A small air cylinder's rod carries the piston's force out to the customer's tool: 314 N pushing and 264 N pulling at 10 bar, over a 10 mm stroke, 5 million times in coolant mist. Taking the piston's front face as zero, the piston (6 mm bore) and its M6 nut fill 23.8 mm behind it; ahead, when retracted, a bronze bush of 8.01 mm bore lies from 32.7 to 44.7 mm, a rubber seal follows, the cylinder's nose ends at 51.2 mm, and the tool's M8 thread must start at 57.7 mm and run 20 mm. The nut is tightened to 2.5 N m, for which the rod has to be held from outside, and 20,000 rods are made a year.

Bright 303 stainless bar turns and threads cleanly and resists the mist. The running face is ground to 7.96 mm, 0.05 mm under the bush, and polished to Ra 0.2 so that it does not wear the seal.

At zero the rod steps down to a 26 mm stem, and the piston is clamped against that shoulder. The stem's thread is 10 mm long and starts inside the piston, so the nut can tighten fully. The nut's pull of about 2.1 kN puts 104 MPa on the M6 section.

Two flats 6 mm apart take the spanner. They lie on a 7.8 mm neck between running face and M8 thread, 2.5 mm outside the nose when retracted, so their edges never reach the seal.

CAD program (OpenSCAD, mm):

```openscad
// Rod.

$fn = 96;

STROKE = 10;
ROD_D = 8;
BODY_L = 76;  // between the two mounting faces
FIT = 0.04;  // play of a close fit, off the shaft
BREAK = 0.3;  // small chamfers
CREST_UNDER = 0.05;  // ISO 965 class 6g: male threads are drawn at nominal size; crests and plain lands are turned this much under it
COLLAR_L = 15;
SPIGOT_L = 8;
SPIGOT_Z = -COLLAR_L - SPIGOT_L;
STEM_D = 6;
HALF_L = 9.3;
PISTON_L = BODY_L + 2 * SPIGOT_Z - STROKE;  // over both bumpers
ROD_STANDS = 24;
ROD_THREAD_L = 20;
TIP_CHAMFER = 0.9;
NECK_D = 7.8;
NECK_L = 4;
ROD_FLATS = 6;
STEM_L = 26;
STEM_THREAD_L = 10;
STEM_CHAMFER = 0.7;
PISTON_HOME = -BODY_L - SPIGOT_Z + PISTON_L / 2;  // the piston's middle, retracted
ROD_THREAD_Z = ROD_STANDS - PISTON_HOME - HALF_L;
NECK_Z = ROD_THREAD_Z - NECK_L;
ROD_TIP_Z = ROD_THREAD_Z + ROD_THREAD_L;

seat_d = STEM_D - CREST_UNDER;
seat_z = STEM_THREAD_L - STEM_L;

// The face to revolve about z, from [diameter, z] corners.
module half_section(points) {
    polygon([for (p = points) [p[0] / 2, p[1]]]);
}

module rod() {
    rotate_extrude()
        half_section([
            [0, -STEM_L],
            [STEM_D - 2 * STEM_CHAMFER, -STEM_L],
            [STEM_D, STEM_CHAMFER - STEM_L],
            [STEM_D, seat_z],
            [seat_d, seat_z + BREAK],
            [seat_d, 0],
            [ROD_D - FIT, 0],
            [ROD_D - FIT, NECK_Z - BREAK],
            [NECK_D, NECK_Z],
            [NECK_D, ROD_THREAD_Z - BREAK],
            [ROD_D, ROD_THREAD_Z],
            [ROD_D, ROD_TIP_Z - TIP_CHAMFER],
            [ROD_D - 2 * TIP_CHAMFER, ROD_TIP_Z],
            [0, ROD_TIP_Z],
        ]);
}

module flats() {
    for (side = [-1, 1])
        translate([side * (ROD_FLATS + ROD_D) / 2, 0, NECK_Z])
            linear_extrude(height = NECK_L)
                square(ROD_D, center = true);
}

difference() {
    rod();
    flats();
}
```
